The rear of a sealer's moving head needs a cover over its beam and most of its hot upper jaw.

Take the middle of the beam's top rear edge as datum, head shut; the head opens 10 mm upwards. The beam's rear face has M5 threads 12.5 mm down, at x = 0 and ±125 mm. The front cover wraps the beam's ends and finishes at x = ±151.5 mm.

Fixed guards stand round both ends, from x = ±108 to ±155.5 mm. Their inner face is 3 mm behind the beam, and their tops are 49.5 mm below the datum. No gap may open above them at any height of the head. Between them, pouch tabs stick out behind the jaws, 66 mm below the datum, and need 8 mm free above.

About 60 °C, no load beyond a hand, 300 a year.

One flat plate can do this, because the front cover already closes the ends. It is 303 mm wide, to match that cover, and cut from 1.52 mm DC01. Behind the beam that leaves about 1.5 mm of running clearance to the fixed guards.

In the middle it hangs 57 mm down, which leaves 9 mm over the tabs when shut. At each end a leg reaches 74 mm down. With the head open the guards' tops lie 59.5 mm below the plate's top edge, so the legs still overlap them by 14.5 mm. The cut-out between the legs is 220 mm wide, which keeps each leg 2 mm inside its guard's edge.

Three 5.5 mm holes take the M5 screws. The outline and its 1.5 mm corner radii come from a single laser cut, and powder coat finishes it.

The part in CadQuery (millimetres):

```python
"""Rear guard. The origin is the middle of its top edge."""

import cadquery as cq

CLEAR = {3: 3.4, 4: 4.5, 5: 5.5, 6: 6.6, 8: 9, 10: 11}
GUARD_SCREW_XS = (-125, 0, 125)
GUARD_SCREW_DOWN = 12.5
GUARD_T, GUARD_R = 1.52, 1.5
GUARD_L, GUARD_H = 303, 57
SKIRT_H, SKIRT_X = 17, 110  # the ends stay inside the lower guards over the stroke

notch = (
    cq.Workplane("XY", origin=(0, -GUARD_H - SKIRT_H, 0))
    .rect(2 * SKIRT_X, 2 * SKIRT_H)
    .extrude(GUARD_T)
    .edges("|Z")
    .fillet(GUARD_R)
)

guard = (
    cq.Workplane("XY", origin=(0, -(GUARD_H + SKIRT_H) / 2, 0))
    .rect(GUARD_L, GUARD_H + SKIRT_H)
    .extrude(GUARD_T)
    .edges("|Z")
    .fillet(GUARD_R)
    .cut(notch)
    .faces(">Z")
    .workplane(origin=(0, 0, 0))
    .pushPoints([(x, -GUARD_SCREW_DOWN) for x in GUARD_SCREW_XS])
    .hole(CLEAR[5])
)

result = guard
```
